In a robot's panning head, this part joins the servo's horn to the upright face that holds a range sensor.

Datum: the servo's axis, at the horn's upper face; the front is −y.
- Horn: two arms along x, with holes for 2.2 mm tapping screws at x = ±13. The M2 screw in its centre is tightened from above after this part is on.
- Face: upright sheet, 5 mm thick, with its rear side at y = −10. It has a slot 10.3 mm wide and 5.5 mm high at x = 0, and M3 clearance holes at x = ±9.5, all centred 2.5 mm above the datum.
- The sensor's flat lead of four 1.2 mm cores comes down behind. Its pull must not reach the solder joints.
- Load: a 20 N knock on the face, 17.5 mm up.
- The head turns 90° each way. 500 needed a year.

The face's slot and holes are centred 2.5 mm up, which suits a 5 mm plate lying on the horn. I cut it from acrylic by laser, 34 mm wide, reaching from the face to 8 mm behind the axis.

A 10 mm tab goes through the face and locates it. Two T-slots hold M3 nuts, so the face is pulled tight without threads in the plastic. Two 1.8 mm pilots, drilled at x = ±13, take the horn's tapping screws. A 6 mm hole in the centre lets a driver reach the horn's own screw.

A 3.6 mm hole near the rear edge takes a cable tie, which clamps the sensor's lead to the plate and keeps its pull off the solder. The rear corners are rounded to 6 mm.

The knock tilts the plate over the horn's 7 mm hub: 20 × 17.5 / 3.5 = 100 N, shared by the tapping screws. That joint is to be tested.

CAD program (FreeCAD, mm):

```python
"""Head base."""

import FreeCAD as App
import Part
from FreeCAD import Vector

T = 5
PLAY = 0.3  # between cut faces, and round a bought part
LEAD_IN = 0.5
SCREW_HOLE = 3.6  # clears M3, and is wide enough for the laser
PILOT_HOLE = 1.8  # drilled for a 2.2 tapping screw
NUT_AF = 5.5
NUT_H = 2.4
NUT_SEAT = 3.4  # from a plate's edge to the nut in its T-slot
T_SLOT_DEPTH = 8  # the screw's tip stays off the floor in the thinnest sheet
HORN_HOLE = 13
CENTRE_HOLE = 6  # lets a driver reach the horn's screw
FACE_Y, FACE_SCREW_X, FACE_TAB = 10, 9.5, 10
BASE_W, BASE_BACK = 34, 8
TIE_AT = (6, 4)


def t_slot():
    """Way for an M3 screw and pocket for its nut; the plate's edge is y = 0, the plate lies toward +y."""
    way = Part.makeBox(SCREW_HOLE, T_SLOT_DEPTH, T, Vector(-SCREW_HOLE / 2, 0, 0))
    nut_w = NUT_AF + PLAY
    pocket = Part.makeBox(nut_w, NUT_H + PLAY, T, Vector(-nut_w / 2, NUT_SEAT, 0))
    return way.fuse(pocket).removeSplitter()


def tabs(width, length):
    """A strip along y, chamfered at both ends; its front end is the tab, its rear end lies within the plate."""
    x, y, c = width / 2, length / 2, LEAD_IN
    points = [
        Vector(-x + c, -y, 0),
        Vector(x - c, -y, 0),
        Vector(x, -y + c, 0),
        Vector(x, y - c, 0),
        Vector(x - c, y, 0),
        Vector(-x + c, y, 0),
        Vector(-x, y - c, 0),
        Vector(-x, -y + c, 0),
    ]
    strip = Part.Face(Part.makePolygon(points + points[:1]))
    return strip.extrude(Vector(0, 0, T))


base = Part.makeBox(BASE_W, FACE_Y + BASE_BACK, T, Vector(-BASE_W / 2, -FACE_Y, 0))
base = base.fuse(tabs(FACE_TAB, 2 * T).translated(Vector(0, -FACE_Y, 0))).removeSplitter()

# upright edges at the back corners
corners = [
    e for e in base.Edges
    if abs(e.CenterOfMass.y - BASE_BACK) < 1e-3 and abs(e.CenterOfMass.z - T / 2) < 1e-3
]
base = base.makeFillet(6, corners)

cuts = [t_slot().translated(Vector(x, -FACE_Y, 0)) for x in (FACE_SCREW_X, -FACE_SCREW_X)]
cuts.append(Part.makeCylinder(CENTRE_HOLE / 2, T))
cuts.append(Part.makeCylinder(SCREW_HOLE / 2, T, Vector(*TIE_AT, 0)))
for x in (-HORN_HOLE, HORN_HOLE):
    cuts.append(Part.makeCylinder(PILOT_HOLE / 2, T, Vector(x, 0, 0)))

result = base.cut(cuts)
Part.show(result)
```
